At each end of a servo rotor we need a ring that stops the magnets from creeping endwise and gives metal to remove when the rotor is balanced.

It sits on a 30.04 mm shaft seat, hard against an 80 mm long steel core of 55 mm diameter. The magnets on that core reach 63 mm across. A glass-fibre band with a 63 mm bore is wound over magnets and rings together, and runs 5.5 mm past each end of the core. On the front side a 33 mm shaft collar begins 6 mm from the core.

The ring must not draw flux from the magnets' ends. It turns at 2,000 rpm and may warm by 100 K. Two a motor makes 3,000 a year.

Steel here would short the magnets' ends, so the ring is brass, C360, which turns and drills easily. It comes straight from bar.

The outside is 62.94 mm, only 0.03 mm below the magnets' tops, so the band is wound over a nearly even surface. The thickness of 6 mm fills the space up to the collar, and the band covers all but the outer chamfer. The ring weighs about 120 g; a hole 5 mm wide and 3.5 mm deep, plus 1.5 mm for the point of a 118° drill, takes out 0.67 g, enough for fine correction. It leaves 1 mm of brass under the tip; at 5 mm of full depth the drill would break through into the core or a magnet.

The 30 mm bore is shrunk on with 0.04 mm. Brass outgrows steel by about 30 × 8.5e-6 × 100 = 0.026 mm when hot, so most of the grip goes. The bonded band holds the ring then. Chamfers of 0.5 mm on all edges lead it onto the shaft.

The part in CadQuery (millimetres):

```python
"""Balance ring. Holds the magnets endwise, and is drilled as balancing asks"""

import cadquery as cq

LEAD_IN = 0.5
CORE_D = 55
CORE_BORE = 30
MAGNET_T = 4
BOND = 0.03
BALANCE_D = CORE_D + 2 * (MAGNET_T - BOND)
BALANCE_T = 6


def sleeve_section(bore, outside, length, edge=LEAD_IN):
    """A turned ring with a chamfer on each edge."""
    a, b = bore / 2, outside / 2
    return (
        cq.Workplane("XZ")
        .polyline([(a + edge, 0), (b - edge, 0), (b, edge), (b, length - edge), (b - edge, length), (a + edge, length), (a, length - edge), (a, edge)])
        .close()
    )


ring = sleeve_section(CORE_BORE, BALANCE_D, BALANCE_T).revolve(360, (0, 0, 0), (0, 1, 0))

result = ring
```
